- Connects an air cylinder to the upright stop plate that halts pallets on a conveyor.
- The cylinder hangs above, rod downward. Datum: the rod's axis at its end face, which has an M8 thread.
- The stop plate is 12 mm thick and 230 mm wide. Its lower edge is level with the rod's end, between 53 and 65 mm from the axis.
- Two guides keep the stop plate upright and take the pallet's push.
- The rod pushes or pulls with up to 750 N and travels 170 mm down. At the bottom, the floor is 45 mm under its end.
- 120 a year, mild steel neighbours.

Rod end and stop plate finish at the same level, so a flat plate under both does the job without a bend. It is laser cut from 10 mm mild steel, 100 x 80 mm.

The arm from the rod to the near face of the stop plate is 53 mm. At 750 N that is 40 Nm on a section 80 mm wide and 10 mm thick, which gives 30 MPa.

On the far side the shoe stands 10 mm beyond the stop plate, a ledge for the weld; the other side has its own ledge. Past the rod's axis it runs on for 25 mm.

One 9 mm hole takes an M8 bolt from below. With the stop fully down, about 30 mm remains between the bolt's head and the floor.

The model, in build123d:

```python
"""Pallet stop shoe. Z = 0 is its underside, 10 mm below the rod's end face; the rod's axis is X = Y = 0, Z points up and the stop plate stands toward -X."""

import math
from build123d import *

Z = Vector(0, 0, 1)
ON_FACE = (Align.CENTER, Align.CENTER, Align.MIN)
PITCH = {5: 0.8, 6: 1, 8: 1.25, 10: 1.5, 12: 1.75, 14: 2, 16: 2, 18: 1, 20: 2.5, 24: 3}
CLEAR = {5: 5.5, 6: 6.6, 8: 9, 10: 11, 12: 13.5, 16: 17.5}
GATE_X = 610
GATE_RAM_X = 675


def add_holes(rows):
    """Drills the rows in the piece that is being built."""
    for row in rows:
        d, depth = row["d"], row["depth"]
        with Locations(*[Plane(p, z_dir=row["along"]) for p in row["points"]]):
            Cylinder(d / 2, depth, align=ON_FACE, mode=Mode.SUBTRACT)
            if "sink" in row:
                Cone(row["sink"] / 2, d / 2, (row["sink"] - d) / 2, align=ON_FACE, mode=Mode.SUBTRACT)
            if row.get("blind"):
                pitch = PITCH[d] if row.get("tap") else 0
                core = (d - pitch) / 2
                Cylinder(core, depth + 2 * pitch, align=ON_FACE, mode=Mode.SUBTRACT)
                with Locations((0, 0, depth + 2 * pitch)):
                    Cone(core, 0, core / math.tan(math.radians(59)), align=ON_FACE, mode=Mode.SUBTRACT)


def corners(x0, y0, x1, y1):
    return [(x0, y0), (x1, y0), (x1, y1), (x0, y1)]


def plate(outline, t, *holes, rounds=None, windows=(), slots=()):
    """A flat plate on Z = 0. rounds (by diameter), windows and slots are cut with it; holes are drilled after."""
    with BuildPart() as flat:
        with BuildSketch() as blank:
            Polygon(*outline, align=None)
            for d, points in (rounds or {}).items():
                with Locations(*points):
                    Circle(d / 2, mode=Mode.SUBTRACT)
            for x0, y0, x1, y1 in windows:
                with Locations(((x0 + x1) / 2, (y0 + y1) / 2)):
                    RectangleRounded(x1 - x0, y1 - y0, 4, mode=Mode.SUBTRACT)
            for centre, length, width in slots:
                with Locations(centre):
                    SlotOverall(length, width, mode=Mode.SUBTRACT)
        extrude(amount=t, dir=Z)
        add_holes(holes)
    flat.part.blank, flat.part.holes = blank.sketch, holes
    return flat.part


result = plate(corners(GATE_X - GATE_RAM_X - 10, -40, 25, 40), 10, rounds={CLEAR[8]: [(0, 0)]})
```
